This small wheel carries the low end of a pool robot's rubber track and passes the track's motion to a brush. Datum is the side frame's outer face. A bearing flange, 15 mm across, stands 1 mm proud of it. The 8 mm shaft is turned to 7.88 mm; it has one flat, 6.88 mm across and 15 mm long, ends at 16 mm and is tapped M4. The track is 41 mm wide from 1.5 mm on, with teeth at 15.1 mm pitch along the middle of its 3 mm web, 6.6 mm wide at the root, 2.8 mm high as far as 25 mm and 5.5 mm high beyond. Its inner face should run at 34.5 mm radius. A side cover, whose edge lies at 43.5 mm, stops the track from running outward.

The track pulls with 80 N, and the brush takes 0.5 N m at about 65 rpm. Sand and chlorinated water get everywhere. Two go into each robot: 60,000 a year.

Acetal keeps its size in water and runs well against a bearing flange, so the hub needs no thrust washer. The wheel is injection moulded, and the mould parts at the step of its rim.

Fifteen teeth match the track's pitch. Their gaps are 3.1 mm deep on the inner side and 5.8 mm outside, 0.3 mm more than the track's teeth. The step between them starts 0.5 mm before the tall teeth and keeps the track from running inward; the side cover stops it on the other side. A 2.2 mm groove cores out each tooth to keep the wall even.

A D-shaped seat passes the brush's torque. The last 7.5 mm toward the shaft's end are straight and the rest has draft. An M4 screw and washer clamp 3.5 mm of hub against the shaft's end. Five spokes stiffen the web. The gate lies on a rib at 10 mm radius, clear of the 7.5 mm radius flange.

The model, in CadQuery:

```python
"""Front wheel. z runs outward along the axle from the track's inner edge, 1.5 mm outside the side frame's outer face.
GUIDE_X, WHEEL_X and SHAFT_X count from the robot's middle, where that face lies at 130.5."""

import math
import cadquery as cq

WALL = 3
DRAFT = 0.6
UP = (0, 0, 1)
DOWN = (0, 0, -1)
RIGHT = (1, 0, 0)
BIG_CLEAR = 4.5
FRONT_R = 41.5
TRACK_WEB = 3
RIB_H = 4
COG_H = 2.8
GUIDE_X = 155
GUIDE_H = 5.5
TREAD = RIB_H + TRACK_WEB
FRONT_COGS = 15
TOOTH_W = 6.2
TOOTH_GROOVE = 2.2
TOOTH_FLANK = 5
COG_PLAY = 0.3
WHEEL_X, WHEEL_W, WHEEL_WEB, RIM_T, FRONT_SEAT = 132, 40, 20, 2.2, 18
STUB_L = 34
FRONT_GATE = 10
GATE_RIB = (8, 2.6)
SHAFT_D = 8
SHAFT_FLAT = 7
SEAT_D = 8.1
SHAFT_X = 76.5
SHAFT_L = 70
GRIP_L = 7.5


def lean(length, angle=DRAFT):
    return length * math.tan(math.radians(angle))


def peg(at, d, length, way=UP, draft=DRAFT):
    """A round boss or core pin, d across at its start, that narrows along way."""
    return cq.Solid.makeCone(d / 2, d / 2 - lean(length, draft), length, cq.Vector(*at), cq.Vector(*way))


def pad(at, w, h, length, way=UP, r=0, draft=DRAFT):
    """A rectangular boss, rib or pocket, w by h at its start, that narrows along way."""
    section = cq.Sketch().rect(w, h)
    if r:
        section = section.vertices().fillet(r)
    return cq.Workplane(cq.Plane(at, RIGHT, way)).placeSketch(section).extrude(length, taper=draft)


def shaft_seat(d, floor, mouth):
    """The seat of a shaft along z, with its flat toward +x: straight at its floor, and drafted from there to its mouth."""
    way = math.copysign(1, mouth - floor)
    start = floor + way * GRIP_L

    def section(z, grow=0):
        r = d / 2 + grow
        flat = SHAFT_FLAT - SHAFT_D + r
        half = math.sqrt(r**2 - flat**2)
        return (
            cq.Workplane("XY", origin=(0, 0, z))
            .moveTo(flat, half)
            .threePointArc((-r, 0), (flat, -half))
            .close()
        )

    # the flat and the round both lean out by the draft
    flare = cq.Solid.makeLoft([section(start).val(), section(mouth, lean(abs(mouth - start))).val()])
    return section(start).extrude(-way * GRIP_L).union(cq.Workplane(obj=flare))


def tread(radius, cogs, cog_h):
    """A wheel's section under the track, with a gap on +x; a groove cores out each tooth."""
    deep = cog_h + COG_PLAY + 0.3
    root = TOOTH_W / 2 + lean(deep, TOOTH_FLANK)
    tooth = [(-deep, -root), (0, -TOOTH_W / 2), (0, TOOTH_W / 2), (-deep, root), (-deep, -root)]
    return (
        cq.Sketch()
        .parray(radius, 180 / cogs, 360, cogs)
        .polygon(tooth)
        .rect(3 * deep, TOOTH_GROOVE, mode="s")
        .reset()
        .circle(radius - cog_h - COG_PLAY)
        .clean()
    )


def rim(radius, cogs):
    """The toothed rim of a wheel, parted at the step that guides the track and open toward the side cover."""
    step = GUIDE_X - WHEEL_X
    section = tread(radius, cogs, COG_H).faces().val().outerWire()
    # sharp corners all the way down the teeth
    inner = cq.Solid.makeLoft(
        [section.moved(cq.Location((0, 0, step))), section.offset2D(-lean(step), "intersection")[0]]
    )
    outer = (
        cq.Workplane("XY", origin=(0, 0, step))
        .placeSketch(tread(radius, cogs, GUIDE_H))
        .extrude(WHEEL_W - step, taper=DRAFT)
    )
    return (
        cq.Workplane(obj=inner)
        .union(outer)
        .cut(cq.Workplane(obj=peg((0, 0, WHEEL_W), 2 * (radius - GUIDE_H - COG_PLAY - RIM_T), WHEEL_W - WHEEL_WEB - WALL, DOWN)))
    )


def spokes(inner, outer, count):
    spoke = pad(((inner + outer) / 2, 0, WHEEL_WEB + 1), outer - inner, 2.2, STUB_L - WHEEL_WEB - 6)
    return [spoke.rotate((0, 0, 0), (0, 0, 1), 180 + k * 360 / count) for k in range(count)]


def gate_rib(gate, length):
    return pad((gate + 1.5 - GATE_RIB[0] / 2, 0, WHEEL_WEB), *GATE_RIB, length, DOWN, r=1)


radius, end = FRONT_R - TREAD, SHAFT_X + SHAFT_L - WHEEL_X
wheel = (
    rim(radius, FRONT_COGS)
    .cut(cq.Workplane(obj=peg((0, 0, 0), 2 * (radius - COG_H - COG_PLAY - RIM_T), WHEEL_WEB)))
    .union(cq.Workplane(obj=peg((0, 0, WHEEL_WEB), 14.2, WHEEL_WEB + 0.3, DOWN)))
    .union(gate_rib(FRONT_GATE, WHEEL_WEB + 0.3))
)
for spoke in spokes(8, radius - GUIDE_H - 1.8, 5):
    wheel = wheel.union(spoke)
wheel = (
    wheel.cut(shaft_seat(SEAT_D, end, -0.3))
    .cut(cq.Workplane(obj=peg((0, 0, FRONT_SEAT), 9.6, WHEEL_W, draft=-1)))
    .cut(cq.Workplane(obj=peg((0, 0, end), BIG_CLEAR, 5, draft=-1)))
    .cut(cq.Workplane(obj=peg((0, 0, -0.3), SEAT_D + 1, 0.5, draft=45)))
)

result = wheel
```
